Eight leads leave a rover's electronics box through one round hole, 25 mm across, in a 3 mm plastic wall, and the gap round them must be closed against rain and dust. Four leads are 3.5 mm thick, one is 4 mm, and three thin ones of 1.3 mm run together as a bundle. All have their plugs fitted already, and some plugs are far thicker than their leads. The seal has to come out again for repairs. A lighting ring of 30 mm bore surrounds the hole outside. 50 seals are needed a year.

Plugs that are already fitted rule out a seal that is threaded over the leads. I use a plug of closed-cell foam, laser-cut from 6 mm sheet, with a slit from each hole to the rim: a lead is pressed in sideways, and its plug never passes the foam.

The disc is 28 mm across, 3 mm larger than the wall's hole. Squeezing it in shuts the slits and shrinks a 3.5 mm hole towards 3.5 x 25 / 28 = 3.1 mm, so it grips its lead. It needs no glue and pulls out again.

There are eight holes, one for each lead: four of 3.5 mm, one of 4 mm and three of 1.3 mm. At least 2.5 mm of foam stands between holes and 4.5 mm outside them. At 6 mm the disc is twice as thick as the wall.

The bundle of three thin leads is spread at the disc, so that each lies in its own hole, which shrinks towards 1.3 x 25 / 28 = 1.2 mm and grips it. Together in one 3 mm hole they would fill only 4.0 of the 6.2 mm² in their 2.8 mm circle, and the foam can't fill the 2.2 mm² that is left between and around them, so water and dust could pass.

The model, in FreeCAD:

```python
"""Lead seal."""

import FreeCAD as App
import Part
from FreeCAD import Vector
from math import atan2, degrees

LEAD_SEAL_D, LEAD_SEAL_T, LEAD_SLIT = 28, 6, 0.15  # a foam plug squeezed into the hole; the leads go in from its rim by slits, their plugs on
MOTOR_LEAD_D = 3.5
PUCK_LEAD_D = 4
RING_LEAD_D = 1.3  # each of the ring's three leads has its own hole, as foam can't fill the gaps in a bundle
MOTOR_LEADS_AT, PUCK_LEAD_AT, RING_LEADS_AT = [(7.5, -1.5), (3, -6.5), (-3, -6.5), (-7.5, -1.5)], (-5, 5.5), [(6.5, 3.75), (3.75, 6.5), (0, 7.5)]  # hole centres, from the disc's middle
LEAD_HOLES = [*[(at, MOTOR_LEAD_D) for at in MOTOR_LEADS_AT], (PUCK_LEAD_AT, PUCK_LEAD_D), *[(at, RING_LEAD_D) for at in RING_LEADS_AT]]


def make_lead_seal():
    seal = Part.makeCylinder(LEAD_SEAL_D / 2, LEAD_SEAL_T)
    for (x, y), diameter in LEAD_HOLES:
        hole = Part.makeCylinder(diameter / 2, LEAD_SEAL_T)
        slit = Part.makeBox(LEAD_SEAL_D, LEAD_SLIT, LEAD_SEAL_T, Vector(0, -LEAD_SLIT / 2, 0))
        opening = hole.fuse(slit)
        opening.rotate(Vector(0, 0, 0), Vector(0, 0, 1), degrees(atan2(y, x)))
        opening.translate(Vector(x, y, 0))
        seal = seal.cut(opening)
    return seal.removeSplitter()


result = make_lead_seal()
Part.show(result)
```
